- Job: roof of a model-car servo's gearbox, and its mounting to the chassis. Heights z from the servo's bottom, x from mid-case toward the lead.
- Chassis: mounting face z 20; four fixings on 43.6 × 7.5, 4.2 mm clearance; opening 36.5 × 15.5.
- Middle case: joint at z 17, with a locating lip 32.1 × 12.8, 0.5 high.
- Screws: four 1.4 mm thread-forming, from below on 32.4 × 11.4, tips at z 23.2.
- Output, x 6.6: wheel 12.4 across, top z 27.3; journal 5.94 up to z 29.9, where the horn begins. A lug on the wheel, radius 4.05 to 5.1, 40° wide, top z 28.55, must stop at ±100° from +x.
- Pins to steady: 1.4 mm at x −1.5, top z 28.8, gear top 27.3; 1.2 mm at x −8.8, top z 28.05, gear top 23.4.
- Stall loads: 63 N on the journal, 42 N on the middle pin.
- Label: 3.4 × 11.8, 0.1 thick, glued into a recess in the top at x −5.
- 200,000 yearly.

The journal's 63 N has to reach the chassis, so collar and ears belong in one piece, moulded in PBT-GF30. The mould parts at the ears' underside. The ears are 1.7 mm thick, and the end walls match them.

The collar has a 6 mm bore over 2.5 mm of height: 63 / (6 × 2.35) = 4.5 MPa, which greased plastic takes without a bush. Around it runs a groove for the lug. Its two stops have their near faces at ±120°, so a 40° lug halts at ±100°.

Bosses hang from the roof to 0.1 mm above the top gear on each pin, which limits end play. Their sockets are 0.01 mm over the pins. The end pin enters before the middle one when the case is lowered, so its funnel is the wider, 0.5 mm against 0.3.

Tapered pilot holes, just under 1.2 mm across behind a short, wider lead-in, take the screws. The side walls slope down toward both ends, and a ridge between them covers the taller gears.

CAD program (CadQuery, mm):

```python
"""Top case."""

import math
import cadquery as cq

LENGTH, WIDTH, HEIGHT = 36, 15, 32.8
SEAM_H = 17
CORNER_R = 0.6
EDGE_R = 0.3
DRAFT, TOP_DRAFT = 0.6, 1
WALL = 1
INNER_R = 0.3
PLAY = 0.05
LEAD_IN = 0.15
EAR_SPAN, EAR_H, EAR_T = 49, 20, 1.7
EAR_HOLE, EAR_SLOT, EAR_PITCH = 4.2, 2.5, (43.6, 7.5)
TOP_LENGTH, SHOULDER_H, TOP_H = 35.6, 28.7, 29.4
SHOULDER = [(-17.5, 25.5), (-10, 27.6), (-9.7, SHOULDER_H), (9, SHOULDER_H), (11.8, 27.3), (17.5, 25.5)]
RIDGE_W = 13
RIDGE = [(-16.8, 25.3), (-14.5, 29), (-11.8, 29), (-11.7, TOP_H), (13.8, TOP_H), (16.3, 25.3)]
BOSS_D, BOSS_H = 12.6, 29.9
FIELD_X, FIELD_L, FIELD_W, FIELD_DEPTH = -6.2, 6.2, 12.2, 0.1  # the label's recess
ROOF_H = 28.3
SHOULDER_ROOM = [(-16.5, 24.7), (-9.1, 26.8), (-8.9, 27.7), (9, 27.7), (11.4, 26.4), (16.5, 24.7)]
RIDGE_ROOM = [(-15.6, 24.6), (-13.6, 27.9), (-10.9, 27.9), (-10.8, ROOF_H), (12.9, ROOF_H), (15.2, 24.6)]
SCREW_PITCH = (32.4, 11.4)
SCREW_HOLE, PILOT_D, PILOT_TOP, POST_R = 1.7, 1.2, 24.6, 1.7
WHEEL_FACES = (0.8, 1.4, 2.2, 3.85)
WHEEL_H = (17.15, 19.45, 21.05, 23.45)  # the wheels' undersides
OUTPUT_X = 6.6
MIDDLE_X = OUTPUT_X - 8.1  # the centre distances, with their shifts
END_X = MIDDLE_X - 7.3
END_PLAY = 0.1
GEAR_2_TOP, GEAR_3_TOP = 23.4, 27.3
MIDDLE_PIN_D, MIDDLE_PIN_H, MIDDLE_PIN_L = 1.4, 16.4, 12.4
END_PIN_D, END_PIN_H, END_PIN_L = 1.2, 18.55, 9.5
SOCKET_PLAY = 0.01
PIN_BOSS_D = 3.2
MIDDLE_FUNNEL, END_FUNNEL = 0.3, 0.5  # the roof's lead-ins; the end pin is caught first
COLLAR_BORE, COLLAR_D = 6, 7.7  # the upper bearing, moulded in the top case
COLLAR_H = WHEEL_H[3] + WHEEL_FACES[3] + END_PLAY
LUG_ANGLE = 40
TRACK_R, TRACK_H, STOP_ANGLE = 5.4, 28.8, 20  # the lug's groove in the roof
OUTPUT_ROOM = 13  # kept free for the wheel's teeth where the shoulders slope down
STOP_TRAVEL = 200
SLOPE = math.tan(math.radians(DRAFT))


def rising(z, x=0):
    """The level plane at height z, facing up."""
    return cq.Workplane("XY", origin=(x, 0, z))


def mirrored(half):
    """A closed outline from the points of its right half."""
    return [*half, *[(-u, v) for u, v in reversed(half)]]


def drafted_room(length, width, depth):
    """The room inside a case piece, with a screw post in each corner."""
    posts = (
        rising(SEAM_H)
        .rarray(SCREW_PITCH[0] + 2 * POST_R, SCREW_PITCH[1] + 2 * POST_R, 2, 2)
        .rect(2 * POST_R, 2 * POST_R)
        .offset2D(POST_R)
        .extrude(depth, taper=-DRAFT)
    )
    return rising(SEAM_H).rect(length, width).extrude(depth, taper=DRAFT).cut(posts)


def sector(workplane, radii, start, end):
    """A piece of a ring between two angles."""
    def at(r, angle):
        return r * math.cos(math.radians(angle)), r * math.sin(math.radians(angle))

    inner, outer = radii
    middle = (start + end) / 2
    return (
        workplane.moveTo(*at(inner, start))
        .lineTo(*at(outer, start))
        .threePointArc(at(outer, middle), at(outer, end))
        .lineTo(*at(inner, end))
        .threePointArc(at(inner, middle), at(inner, start))
        .close()
    )


def top_case_skin():
    """The top case's outside: side walls, ears, ridge, output boss and the label's field."""
    end, tip, side = TOP_LENGTH / 2, EAR_SPAN / 2, WIDTH / 2
    ear = [(end - (EAR_H - SEAM_H) * SLOPE, SEAM_H), (end, EAR_H), (tip, EAR_H), (tip - EAR_T * SLOPE, EAR_H + EAR_T), (end - EAR_T * SLOPE, EAR_H + EAR_T)]
    ridge_across = (
        cq.Workplane("YZ")
        .polyline(mirrored([(RIDGE_W / 2 + (TOP_H - SEAM_H) * SLOPE, SEAM_H), (RIDGE_W / 2, TOP_H)]))
        .close()
        .extrude(LENGTH, both=True)
    )
    ridge = (
        cq.Workplane("XZ")
        .polyline(RIDGE)
        .close()
        .extrude(WIDTH, both=True)
        .intersect(ridge_across)
        .edges("|Y")
        .filter(lambda e: e.Center().z > RIDGE[0][1] + 1 and abs(e.Center().x - RIDGE[2][0]) > 0.2)
        .fillet(2 * EDGE_R)
    )
    across = (
        cq.Workplane("YZ")
        .polyline(mirrored([(side - (EAR_H - SEAM_H) * SLOPE, SEAM_H), (side, EAR_H), (side - (HEIGHT - EAR_H) * math.tan(math.radians(TOP_DRAFT)), HEIGHT)]))
        .close()
        .extrude(EAR_SPAN, both=True)
    )
    skin = (
        cq.Workplane("XZ")
        .polyline([*ear, *SHOULDER[::-1], *[(-x, z) for x, z in ear[::-1]]])
        .close()
        .extrude(side, both=True)
        .intersect(across)
        .edges()
        .filter(lambda e: e.Center().z > EAR_H + EAR_T - 0.01 and abs(e.Center().y) > side - 1)
        .fillet(EDGE_R)
        .union(ridge)
        .union(rising(TOP_H, OUTPUT_X).circle(BOSS_D / 2).extrude(BOSS_H - TOP_H))
        .edges(">Z")
        .fillet(EDGE_R)
    )
    field = rising(TOP_H, FIELD_X).rect(FIELD_L, FIELD_W).extrude(-FIELD_DEPTH).edges("|Z").fillet(CORNER_R)
    holes = rising(EAR_H).rarray(*EAR_PITCH, 2, 2).circle(EAR_HOLE / 2).extrude(EAR_T)
    slots = rising(EAR_H).rarray(EAR_PITCH[0] + EAR_HOLE, EAR_PITCH[1], 2, 2).rect(EAR_HOLE, EAR_SLOT).extrude(EAR_T)
    return skin.cut(field).cut(holes).cut(slots)


def top_room():
    """The end walls are as thick as the ears that they carry."""
    return drafted_room(TOP_LENGTH - 2 * EAR_T, WIDTH - 2 * WALL - 2 * PLAY, TOP_H - SEAM_H)


across = (
    cq.Workplane("YZ")
    .polyline(mirrored([(RIDGE_W / 2 - WALL + (ROOF_H - SEAM_H) * SLOPE, SEAM_H), (RIDGE_W / 2 - WALL, ROOF_H)]))
    .close()
    .extrude(LENGTH, both=True)
)
under_ridge = cq.Workplane("XZ").polyline(RIDGE_ROOM).close().extrude(WIDTH, both=True).intersect(across)
room = (
    cq.Workplane("XZ")
    .polyline([(-LENGTH, SEAM_H), (LENGTH, SEAM_H), (LENGTH, SHOULDER_ROOM[-1][1]), *SHOULDER_ROOM[::-1], (-LENGTH, SHOULDER_ROOM[0][1])])
    .close()
    .extrude(WIDTH, both=True)
    .union(under_ridge)
    .union(rising(SEAM_H, OUTPUT_X).circle(OUTPUT_ROOM / 2).extrude(max(z for _, z in SHOULDER_ROOM) - SEAM_H))
    .intersect(top_room())
    .edges()
    .filter(lambda e: abs(e.Center().y) > 1 and e.Length() > 10 and e.Center().z > ROOF_H - 0.01)
    .fillet(INNER_R)
)

case = top_case_skin().cut(room)

# bosses that steady the gear pins and limit the gears' end play
for x, d, gear_top, pin_top, funnel in (
    (MIDDLE_X, MIDDLE_PIN_D, GEAR_3_TOP, MIDDLE_PIN_H + MIDDLE_PIN_L, MIDDLE_FUNNEL),
    (END_X, END_PIN_D, GEAR_2_TOP, END_PIN_H + END_PIN_L, END_FUNNEL),
):
    low, socket = gear_top + END_PLAY, (d + SOCKET_PLAY) / 2
    base = cq.Vector(x, 0, low)
    case = (
        case.union(cq.Solid.makeCone(PIN_BOSS_D / 2, PIN_BOSS_D / 2 + (ROOF_H - low) * SLOPE, ROOF_H - low, base))
        .cut(rising(low, x).circle(socket).extrude(pin_top + END_PLAY - low))
        .cut(cq.Solid.makeCone(socket + funnel, socket, funnel, base))
    )

# the lug's groove, its two stops, and the collar that bears the output's journal
case = (
    case.cut(rising(COLLAR_H, OUTPUT_X).circle(TRACK_R).extrude(TRACK_H - COLLAR_H))
    .edges("%CIRCLE")
    .filter(lambda e: abs(e.Center().z - TRACK_H) < 0.01)
    .fillet(INNER_R)
)
stop = (STOP_TRAVEL + LUG_ANGLE) / 2
for start in (stop, -stop - STOP_ANGLE):
    case = case.union(
        sector(rising(TRACK_H, OUTPUT_X), (COLLAR_BORE / 2, TRACK_R + PLAY), start, start + STOP_ANGLE)
        .extrude(-(TRACK_H - COLLAR_H - END_PLAY))
    )
case = (
    case.union(rising(COLLAR_H, OUTPUT_X).circle(COLLAR_D / 2).extrude(TRACK_H - COLLAR_H))
    .cut(rising(COLLAR_H, OUTPUT_X).circle(COLLAR_BORE / 2).extrude(HEIGHT - COLLAR_H))
    .cut(cq.Solid.makeCone(COLLAR_BORE / 2 + LEAD_IN, COLLAR_BORE / 2, LEAD_IN, cq.Vector(OUTPUT_X, 0, COLLAR_H)))
)

# pilot holes of the case screws
pilot = cq.Solid.makeCone(PILOT_D / 2, PILOT_D / 2 - (PILOT_TOP - SEAM_H) * SLOPE, PILOT_TOP - SEAM_H)
lead_in = cq.Solid.makeCone(SCREW_HOLE / 2 - PLAY, PILOT_D / 2 - PLAY, 2 * LEAD_IN)
screws = rising(SEAM_H).rarray(*SCREW_PITCH, 2, 2)
case = (
    case.cut(screws.eachpoint(lambda loc: pilot.moved(loc), True))
    .cut(screws.eachpoint(lambda loc: lead_in.moved(loc), True))
)

result = case
```
